Each joint of the docking arm has a gear case made of two aluminium plates, 6 and 7 mm thick, with their inner faces 39 mm apart. Four pillars hold them together. Two arm joints make eight pillars a year.

Both plates carry bearings for the same shafts, so the pillars also have to keep the plates in line sideways. At each pillar either plate has an 8 mm through hole, countersunk outside for an M5 x 16 screw, whose head reaches 3.1 mm deep. The nearest gear's teeth pass 10.7 mm from the pillar's axis. The gears push the plates apart sideways with about 200 N at most.

The case works in vacuum and is taken apart to set the gears.

The pillar has two jobs, spacing and alignment, and turning gives both in one piece. It is 6061-T6 like the plates, so the case keeps its shape when it cools.

The body is 12 mm across and 39 long between its shoulders, which set the plates' distance. It leaves 4.7 mm to the passing teeth.

A spigot of 7.97 mm at each end fits the plates' 8 mm holes and holds them in line, which the screws in their clearance could not do. It is 2.5 mm long. In the thinner plate the screw's head leaves 2.9 mm, so the spigot never meets it.

Each end has an M5 thread 14 mm deep. The screws reach in 12.5 mm through the thin plate and 11.5 through the thick one. Solid metal is left between the two blind holes. At 200 N the load is small, and stiffness comes from the clamped shoulders.

The part in build123d (millimetres):

```python
"""Pillar."""

from math import hypot
from build123d import *

PITCH = {3: 0.5, 4: 0.7, 5: 0.8, 6: 1, 8: 1.25, 10: 1.5, 12: 1.75}  # ISO 261 coarse
LEAD_IN = 0.5
DOWEL_PLAY = 0.03
LOWER_T = 6
ROOM_TOP = 45
PILLAR_D = 12
PILLAR_THREAD = 14
PILLAR_SPIGOT = (8, 2.5)


def level(z, points):
    """Places on a face at height z that looks up."""
    return [Pos(x, y, z) for x, y in points]


def under(z, points):
    """Places on a face at height z that looks down."""
    return [Pos(x, y, z) * Rot(180, 0, 0) for x, y in points]


DOWN = (Align.CENTER, Align.CENTER, Align.MAX)


def outline(points, plane=Plane.XY, radius=0):
    """A polygon; a point's third number rounds that corner, and radius the others."""
    corners = [p[:2] for p in points]
    if sum(a[0] * b[1] - a[1] * b[0] for a, b in zip(corners, corners[1:] + corners[:1])) < 0:
        corners.reverse()
    with BuildSketch(plane) as sketch:
        Polygon(*corners, align=None)
        for x, y, r in ((*p, radius)[:3] for p in points):
            if r:
                fillet(sketch.vertices().sort_by_distance((x, y, 0))[0], r)
    return sketch.sketch


def broken(points):
    """The corners of a turned section (r, z); a point's third number chamfers that corner."""
    corners = []
    for before, (r, z, *size), after in zip(points[-1:] + points[:-1], points, points[1:] + points[:1]):
        for other in (before, after) if size else ():
            share = size[0] / hypot(other[0] - r, other[1] - z)
            corners.append((r + (other[0] - r) * share, z + (other[1] - z) * share))
        if not size:
            corners.append((r, z))
    return corners


def section(points):
    return outline(broken(points), Plane.XZ)


def tube(inner, outer, low, high, lead=0):
    """The section of a plain ring between two radii."""
    return section([(r, z, lead) if lead and r else (r, z) for r, z in ((inner, low), (outer, low), (outer, high), (inner, high))])


def holes(places, diameter, depth):
    with Locations(*places):
        Cylinder(diameter / 2, depth, align=DOWN, mode=Mode.SUBTRACT)


def tapped(places, size, depth):
    """Blind tapped holes: the thread, and the tap drill beyond it."""
    holes(places, size, depth)
    holes(places, size - PITCH[size], depth + 2 * PITCH[size])


PILLAR_ENDS = (LOWER_T - PILLAR_SPIGOT[1], ROOM_TOP + PILLAR_SPIGOT[1])

# its spigots hold the two plates' bearings in line
(low, high), spigot = PILLAR_ENDS, (PILLAR_SPIGOT[0] - DOWEL_PLAY) / 2
with BuildPart() as pillar:
    revolve(tube(0, PILLAR_D / 2, LOWER_T, ROOM_TOP, LEAD_IN), Axis.Z)
    revolve(tube(0, spigot, low, high, 0.3), Axis.Z)
    tapped(under(low, [(0, 0)]) + level(high, [(0, 0)]), 5, PILLAR_THREAD)

result = pillar.part
```
